- Tyre for a four-wheeled inspection robot in a refinery.
- Rim: aluminium, Ø276, 51 mm wide; the tyre stays on it for life.
- Rolling diameter 330 mm, fixed by the gearing and the ground clearance.
- Width: 65 mm at most, centred on the rim, so that the steered wheel clears the body.
- Load: 590 N standing, 1,180 N when the robot rocks onto two wheels. It is also turned on the spot under load.
- Speed 1 m/s.
- Gas area: no static charge may build up. Wet concrete, gratings, some oil, -20 to +40 °C.
- 240 a year.

Punctures in a gas area mean a recovery job, so the tyre is solid: 27 mm of nitrile rubber between rim and ground. The mix is antistatic, to lead the robot's charge from the metal rim to the ground.

Natural rubber doesn't stand the oil: it softens, and soaked in mineral oil it can swell to twice its volume. Nitrile rubber does, but many of its mixes stiffen in the cold. This one is low in acrylonitrile, to stay supple at -20 °C. That costs some oil resistance, yet it still swells far less than natural rubber.

It is pressed and cured directly onto the rim, which bonds it against the twisting of steering on the spot. 240 pieces a year justify a two-part mould.

The tyre is 57 mm wide and overhangs the 51 mm rim by 3 mm a side, so rubber meets a kerb before metal does. Rounded shoulders ease steering.

Grip on wet ground comes from 30 grooves in each shoulder, 5 mm wide and 4 mm deep. They run in from the side for 21 mm, so each mould half draws straight off along the axle. The two rows are staggered by half a pitch, and a plain band of 14 mm stays between them for smooth rolling.

The part in CadQuery (millimetres):

```python
"""Tyre, of antistatic nitrile rubber low in acrylonitrile. The axle is the z axis, +z outboard; z = 0 is on the wheel's steering axis, 98.5 inboard of the middle of rim and tyre."""

import cadquery as cq

TYRE_D, TYRE_W, TYRE_IN = 330, 57, 70
RIM_D = 276
RIM_INSET = 3
TREAD_BLOCKS = 30

near, far = TYRE_IN, TYRE_IN + TYRE_W
tyre = (
    cq.Workplane("XZ")
    .polyline([
        (RIM_D / 2, near + RIM_INSET),
        (RIM_D / 2 + 8, near),
        (TYRE_D / 2 - 13, near),
        (TYRE_D / 2, near + 5),
        (TYRE_D / 2, far - 5),
        (TYRE_D / 2 - 13, far),
        (RIM_D / 2 + 8, far),
        (RIM_D / 2, far - RIM_INSET),
    ])
    .close()
    .revolve(360, (0, 0, 0), (0, 1, 0))
)
for diameter, radius in ((RIM_D + 16, 8), (TYRE_D - 26, 20), (TYRE_D, 5)):
    tyre = (
        tyre.edges("%CIRCLE")
        .filter(lambda e: abs(e.radius() - diameter / 2) < 0.01)
        .fillet(radius)
    )

for z, start in ((near, 0), (far, 180 / TREAD_BLOCKS)):  # staggered grooves in the shoulders
    grooves = (
        cq.Workplane("XY", origin=(0, 0, z))
        .polarArray(TYRE_D / 2, start, 360, TREAD_BLOCKS)
        .box(8, 5, 0.75 * TYRE_W)
    )
    tyre = tyre.cut(grooves)

result = tyre
```
